- Moves the runner of a hand-cranked slide that sets a welding torch, and must hold it where it is left.
- Datum: the slide's lower end face, z up along the screw.
- Bronze nut Tr14 x 3, 24 mm long: it travels between z = 121 and 355.
- Plain bushes of 10 mm bore at z = -12 to -4 and 374 to 382.
- Two thrust bearings, bore 10, outside 24: one at z = 365.5 to 373 takes upward push from the screw, the other at 390 to 397.5 lies under the crank's hub.
- Hub: bore 10, 17 deep, from z = 397.5, with a 3 mm cross pin 9 mm up.
- Load 690 N along the screw, mostly downward; a spring behind the lower thrust bearing adds 730 N downward. Greased, with flux dust about.
- 60 a year, two in each machine.

Holding the load comes first. A Tr14 x 3 thread climbs at atan(3 / 39.3) = 4.4 degrees, less than the friction angle of about 6 degrees for greased steel on bronze, so the weight cannot turn the crank.

The screw is turned from C45 ground bar, 425.5 mm long. Only z = 105 to 357 is threaded, which covers the nut's travel. Below that it is 9.95 mm, a running fit in the lower bush.

Above the thread a collar of the full 14 mm, 3.5 mm wide, pushes on the lower thrust bearing. Between thread and collar a relief of 10.3 mm, just under the thread's 10.5 mm root, lets the threading tool run out. The upper journal, again 9.95 mm, passes the bearings and enters the hub by 16 mm. The hub's pin carries the weight and the spring's 730 N in double shear: 1420 / 14.1 = 101 N/mm². Centre holes in both ends support the slender bar in the lathe.

CAD program (build123d, mm):

```python
"""Lead screw."""

import math
from build123d import *

SLIDE_L = 365
SLIDE_CAP = 12
SCREW_D = 14
SCREW_LEAD = 3
SCREW_THREAD, SCREW_RELIEF, SCREW_COLLAR, SCREW_JOURNAL = (105, 357), 10.3, (362, SLIDE_L + 0.5), 9.95
SCREW_CENTRE = 4  # the 60 degree centre hole in each end
SCREW_GROOVE = 0.96
CRANK_CAP_T = 18
THRUST_GAP = 3
THRUST_Z = SLIDE_L + CRANK_CAP_T + THRUST_GAP
THRUST_BEARING, THRUST_FLOOR = (10, 24, 7.5), 4  # one under the crank, one on the screw's collar
CRANK_Z = THRUST_Z + THRUST_FLOOR + THRUST_BEARING[2]
CUT = Mode.SUBTRACT
FACING = {"+Z": Rot(0, 0, 0), "-Z": Rot(180, 0, 0), "+X": Rot(0, 90, 0), "-X": Rot(0, -90, 0), "+Y": Rot(-90, 0, 0), "-Y": Rot(90, 0, 0)}


def facing(way, x=0, y=0, z=0):
    """A place whose own z points that way."""
    return Pos(x, y, z) * FACING[way]


def ends(span):
    return tuple(sorted(span)) if isinstance(span, tuple) else (-span / 2, span / 2)


def rod(axis, d, span, *spots, mode=Mode.ADD):
    low, high = ends(span)
    with Locations(*[facing("+" + axis, *point(axis, (low + high) / 2, spot)) for spot in spots or [(0, 0)]]):
        Cylinder(d / 2, high - low, mode=mode)


def point(axis, along, spot):
    k = "XYZ".index(axis)
    return [*spot[:k], along, *spot[k:]]


def hole(axis, d, span, *spots):
    rod(axis, d, span, *spots, mode=CUT)


def turned(axis, profile, mode=Mode.ADD):
    """Revolves a profile of (radius, place along the axis)."""
    plane, about = {"X": (Plane.YX, Axis.X), "Y": (Plane.XY, Axis.Y), "Z": (Plane.XZ, Axis.Z)}[axis]
    with BuildSketch(plane) as half:
        Polygon(*profile, align=None)
    revolve(half.sketch, about, mode=mode)


def lead_screw_blank():
    start, end, journal, crest, top = SCREW_THREAD[0], SCREW_COLLAR[1], SCREW_JOURNAL / 2, SCREW_D / 2, CRANK_Z + 16
    return [(0, -SLIDE_CAP), (journal - 0.5, -SLIDE_CAP), (journal, 0.5 - SLIDE_CAP), (journal, start - 2), (crest, start), (crest, end), (journal, end), (journal, top - 0.5), (journal - 0.5, top), (0, top)]


def trapezoid_thread(root, mouth, floor, first, turns):
    """Cuts the groove between two radii; it passes +x at the height first."""
    wide = floor + 2 * abs(mouth - root) * math.tan(math.radians(15))
    with BuildPart(mode=Mode.PRIVATE) as groove:
        with BuildLine() as turn:
            Helix(SCREW_LEAD, SCREW_LEAD, SCREW_D / 2)
        with BuildSketch(Plane.XZ):
            Polygon((root, -floor / 2), (mouth, -wide / 2), (mouth, wide / 2), (root, floor / 2), align=None)
        sweep(path=turn.line, is_frenet=True)
    with Locations(*[(0, 0, first + k * SCREW_LEAD) for k in range(turns)]):
        add(groove.part, mode=CUT)


start, end = SCREW_THREAD
turns = math.ceil((end - start) / SCREW_LEAD) + 1
with BuildPart() as screw:
    turned("Z", lead_screw_blank())
    turned("Z", [(SCREW_RELIEF / 2, end), (SCREW_D, end), (SCREW_D, SCREW_COLLAR[0]), (SCREW_RELIEF / 2, SCREW_COLLAR[0])], CUT)
    for (_, face), inward in ((lead_screw_blank()[0], 1), (lead_screw_blank()[-1], -1)):
        turned("Z", [(0, face), (SCREW_CENTRE / 2, face), (0, face + inward * SCREW_CENTRE / 2 / math.tan(math.radians(30)))], CUT)
    hole("Y", 3, 10, (0, CRANK_Z + 9))
    trapezoid_thread((SCREW_D - SCREW_LEAD) / 2 - 0.25, SCREW_D / 2 + 0.5, SCREW_GROOVE, end - turns * SCREW_LEAD, turns + 1)

result = screw.part
```
